Design the coupling bar, 600 a year, that folds the thigh support of a leg exerciser as its frame rises. It joins two parallel 8 mm pins 123.5 mm apart, swings about 130° on them in flanged plastic bushes (10 mm outside, body 4.5 long, flange 15 × 1), and carries up to about 250 N of push or pull; each pin leaves 5.7 mm between its faces for bar and flange. The centre of a knee disc of 25 mm radius comes to within 41 mm of the line between the pins, and the bar is in view and wiped with disinfectant.

Both pins are parallel and the load runs straight between them, so a flat bar is enough. I cut it by laser from 4 mm 304 sheet, then tumble and polish it, since hands come near the edges.

The thickness follows from the bushes. Flange and body take 5.5 of the 5.7 mm, and in 4 mm of steel the body stands 0.5 proud, so the bush rubs and not the bar. On the pin, 250 N over 8 × 4.5 is 7 MPa, which a plastic bush bears.

The ends are rounded at 9 mm about 10 mm holes, with small lead-ins for pressing. Beside each hole 2 × 4 × 4 = 32 mm² remains, at 8 MPa. The shank is 15 wide, so its edge stays 8 mm from the knee disc. It would buckle only at about 10 kN.

The part in FreeCAD (millimetres):

```python
"""Link."""

import math
import FreeCAD as App
import Part
from FreeCAD import Vector

SEAT_LEAD = 0.3


def sin(a):
    return math.sin(math.radians(a))


def cos(a):
    return math.cos(math.radians(a))


def polar(length, angle):
    return Vector(length * cos(angle), length * sin(angle), 0)


def heading(v):
    return math.degrees(math.atan2(v.y, v.x))


KNEE = Vector(310, 531, 0)
CALF_ANGLE = 30
KNEE_BEND = 90
HIP = Vector(508, 19, 0)
CLEVIS_AT, CLEVIS_DROP = 110, 23  # pivot of the hip tubes: from the knee, under the calf tube
UPPER_LEG, UPPER_BEND, LOWER_LEG, LOWER_BEND = 42, 48, 54, 46  # the cranked ends of a hip tube
LINK_ON_THIGH, LINK_ON_HIP = 114, 96  # from the knee; from the hip tube's upper bend
THIGH_ANGLE = CALF_ANGLE - KNEE_BEND
CALF_PIVOT = KNEE - polar(CLEVIS_AT, CALF_ANGLE) + polar(CLEVIS_DROP, CALF_ANGLE - 90)
CRANKS = polar(UPPER_LEG, -UPPER_BEND) + polar(LOWER_LEG, -LOWER_BEND)
HIP_RUN = math.sqrt((HIP - CALF_PIVOT).Length ** 2 - CRANKS.y ** 2) - CRANKS.x  # bend to bend
HIP_ANGLE = heading(HIP - CALF_PIVOT) - heading(CRANKS + Vector(HIP_RUN, 0, 0))
HIP_BEND = CALF_PIVOT + polar(UPPER_LEG, HIP_ANGLE - UPPER_BEND)
LINK_TOP = KNEE + polar(LINK_ON_THIGH, THIGH_ANGLE)
LINK_FOOT = HIP_BEND + polar(LINK_ON_HIP, HIP_ANGLE)
LINK_LENGTH = (LINK_TOP - LINK_FOOT).Length
BUSH_OD = 10
LINK_T, LINK_W, LINK_R = 4, 15, 9


def bush_seat(at, way, d, length, c=SEAT_LEAD):
    """A reamed hole with a lead-in at each end."""
    r = d / 2
    bore = Part.makeCylinder(r, length - 2 * c, at + way * c, way)
    lead_in = Part.makeCone(r + c, r, c, at, way)
    lead_out = Part.makeCone(r, r + c, c, at + way * (length - c), way)
    return bore.multiFuse([lead_in, lead_out])


# the round ends stand proud of the bar and meet its sides at dx from the hole centres
y = LINK_W / 2
z = -LINK_T / 2
dx = math.sqrt(LINK_R ** 2 - y ** 2)
a = Vector(dx, y, z)
b = Vector(dx, -y, z)
c = Vector(LINK_LENGTH - dx, -y, z)
d = Vector(LINK_LENGTH - dx, y, z)
outline = Part.Wire([
    Part.Arc(a, Vector(-LINK_R, 0, z), b).toShape(),
    Part.LineSegment(b, c).toShape(),
    Part.Arc(c, Vector(LINK_LENGTH + LINK_R, 0, z), d).toShape(),
    Part.LineSegment(d, a).toShape(),
])
link = Part.Face(outline).extrude(Vector(0, 0, LINK_T))
for x in (0, LINK_LENGTH):
    link = link.cut(bush_seat(Vector(x, 0, -LINK_T / 2), Vector(0, 0, 1), BUSH_OD, LINK_T))

result = link
Part.show(result)
```
